Rain and spray enter the hollow arms of a crop-spraying drone at their folds and must not run on into the body, so the inner end of each arm has to be closed round three leads; the water leaves by a drain further out. The opening is 36.4 mm high and 42.4 mm wide at mid-height, with flanks that lean in 1° towards top and bottom, corners of 2.2 mm radius and a wall 1.8 mm thick. Measured from its centre, two 4.5 mm leads pass 9.5 and 15 mm up on the middle line and a 2.5 mm lead passes 12 mm up and 8 mm to one side, all with plugs up to 16 mm wide already on them; 1,800 closures a year are needed.

The closure has to grip an as-cast opening and seal on leads that are already finished, which suits moulded EPDM. It is a shallow cup. Its body is 0.3 mm larger than the opening on every side, and walls of 1.8 mm let it give. The last millimetre tapers to 0.3 mm under size, to start it by hand. A 1.5 mm flange stops it on the arm's end and stays 0.6 mm inside the arm's outline.

The leads pass through a solid boss, 5.5 mm deep with the flange, in bores of their own size. Since the plugs can't go through, the bung is slit with a knife after moulding. One cut runs up through both supply bores and another from the thin lead's bore. The squeeze of the opening shuts them.

Both cuts run to the top edge. The lower part stays whole, and the lowest bore lies 25 mm above the arm's floor, where the water runs.

CAD program (CadQuery, mm):

```python
"""Arm bung."""

import math
import cadquery as cq

GROMMET_BARB = 0.3
KNIFE = 0.1  # after moulding, each grommet for leads with plugs is slit to its bores; the squeeze of its hole shuts the slits
FEED_D = 4.5
THROTTLE_D = 2.5
ROOT_W = 46
ROOT_H = 40
ROOT_CORNER = 4
ROOT_DRAFT = 1
ROOT_WALL = 1.8
BUNG_T, BUNG_L, BUNG_FEEDS, BUNG_THROTTLE, BUNG_BOSS = 1.5, 4, (15, 9.5), (8, 12), (-4, 11, 5.5)  # the leads pass through a boss (its flanks and underside)


def tan(angle):
    return math.tan(math.radians(angle))


BUNG_BORES = [(0, z, FEED_D) for z in BUNG_FEEDS] + [(*BUNG_THROTTLE, THROTTLE_D)]


def root_section(wall=0.0, lean=ROOT_DRAFT):
    """The square root of an arm; its flanks lean in from the die's parting."""
    y, z = ROOT_W / 2 - wall, ROOT_H / 2 - wall
    top = y - z * tan(lean)
    points = [(y, 0), (top, z), (-top, z), (-y, 0), (-top, -z), (top, -z), (y, 0)]
    return cq.Sketch().polygon(points).vertices(">Y or <Y").fillet(ROOT_CORNER - wall).reset()


def arm_bung_blank():
    """A cup that is pushed into the root of an arm; z = 0 is the arm's end, and y is upright."""
    left, right, under = BUNG_BOSS
    flange = cq.Workplane("XY").placeSketch(root_section(ROOT_WALL / 3)).extrude(-BUNG_T)
    plug = cq.Workplane("XY").placeSketch(root_section(ROOT_WALL - GROMMET_BARB)).extrude(BUNG_L - 1)
    tip = (
        cq.Workplane("XY")
        .placeSketch(
            root_section(ROOT_WALL - GROMMET_BARB).moved(cq.Location(cq.Vector(0, 0, BUNG_L - 1))),
            root_section(ROOT_WALL + GROMMET_BARB).moved(cq.Location(cq.Vector(0, 0, BUNG_L))),
        )
        .loft(ruled=True)
    )
    boss = (
        cq.Workplane("XY", origin=(left, under, 0))
        .rect(right - left, ROOT_H, centered=False)
        .extrude(BUNG_L)
        .edges("|Z")
        .fillet(ROOT_CORNER / 2)
    )
    pocket = (
        cq.Workplane("XY")
        .rect(ROOT_W - 2 * (ROOT_WALL + BUNG_T), ROOT_H - 2 * (ROOT_WALL + BUNG_T))
        .extrude(BUNG_L)
        .edges("|Z")
        .fillet(ROOT_CORNER / 2)
        .cut(boss)
    )
    bung = flange.union(plug).union(tip).cut(pocket)
    for x, y, d in BUNG_BORES:
        bung = bung.cut(cq.Workplane("XY").center(x, y).circle(d / 2).extrude(BUNG_L, both=True))
    return bung


blank = arm_bung_blank()
cuts = [(x, y) for x, y, _ in BUNG_BORES[1:]]
slits = cq.Workplane("XY").pushPoints(cuts).box(KNIFE, ROOT_W, ROOT_W, centered=(True, False, True))

result = blank.cut(slits)
```
